Engine blocks of up to 285 kg hang in a gripper by four holes, two in each end. With the gripper's own 215 kg, that is the 500 kg that the robot carries. Please design the pin that enters such a hole.

- The block's holes are 36 mm across and 70 deep, in cast iron. On approach they may be up to 5 mm off the pin's axis.
- The pin sits in a steel bar 20 mm thick, in a reamed 20 mm hole. The back of the bar is free for a spanner.
- When the jaws shut, the bar's face meets the block's end.

At worst two pins of the four carry the weight, doubled in a hard stop: 2.8 kN across the pin, about 20 mm from the bar. Every cycle scrapes the pin along a rough cast edge, over two shifts, in coolant mist. It must be quick to replace. We fit four to each gripper, 1,600 a year.

Wear and quick replacement decide this part. The pin is turned from 42CrMo4, its nose is induction hardened against the iron edge, and one M16 nut behind the bar releases it. If the pin were round all over, a stiff nut would turn it too once the shoulder is slack, and it would not be quick to replace. So its small end has a hexagon socket, 12 mm across flats and 12 deep, in which a key holds it. The socket is broached before hardening, in a 12.2 mm hole drilled 3 mm deeper for the chips, and leaves 4 mm of wall at its corners.

The nose is 35 mm across for 40 mm, then tapers to 22 mm over the last 20. In a 36 mm hole the small end finds its way in from 7 mm off the axis, and the full diameter leaves 1 mm of play. At 60 mm it stays clear of the hole's floor.

Behind the nose a broad shoulder is pulled flat against the bar. The shank fits the reamed hole over 18 mm, 2 mm short of the bar's back, so the nut clamps the shoulder and not the shank. A 13 mm relief ends the M16 thread there.

The load bends the pin with 2.8 × 20 = 56 Nm. Even if the 20 mm shank took it alone, that would be 71 MPa.

The model, in CadQuery:

```python
"""Jaw pin."""

import math

import cadquery as cq

PLAY = 0.06
LEAD_IN = 0.8

SPIGOT_RADIUS = (20 - PLAY) / 2
JAW_PIN = [
    (0, -38),
    (6.5, -38),
    (8, -36.5),
    (8, -22),
    (6.5, -22),  # relief
    (6.5, -18),
    (SPIGOT_RADIUS - LEAD_IN, -18),
    (SPIGOT_RADIUS, LEAD_IN - 18),
    (SPIGOT_RADIUS, 0),
    (17.5, 0),
    (17.5, 40),
    (11, 60),
    (0, 60),
]
SOCKET_WIDE, SOCKET_DEEP = 12, 12  # hexagon for the key that holds the pin while its nut is turned
SOCKET_DRILL = [(0, 60), (6.1, 60), (6.1, 45), (0, 42.8)]  # goes before the broach, and deeper for its chips


def turned(points):
    """Revolves a half section of (radius, height) about the z axis."""
    return cq.Workplane("XZ").polyline(points).close().revolve(360, (0, 0, 0), (0, 1, 0))


def make_jaw_pin():
    socket = (
        cq.Workplane("XY")
        .workplane(offset=60 - SOCKET_DEEP)
        .polygon(6, SOCKET_WIDE / math.cos(math.radians(30)))
        .extrude(SOCKET_DEEP)
    )
    return turned(JAW_PIN).cut(turned(SOCKET_DRILL)).cut(socket)


result = make_jaw_pin()
```
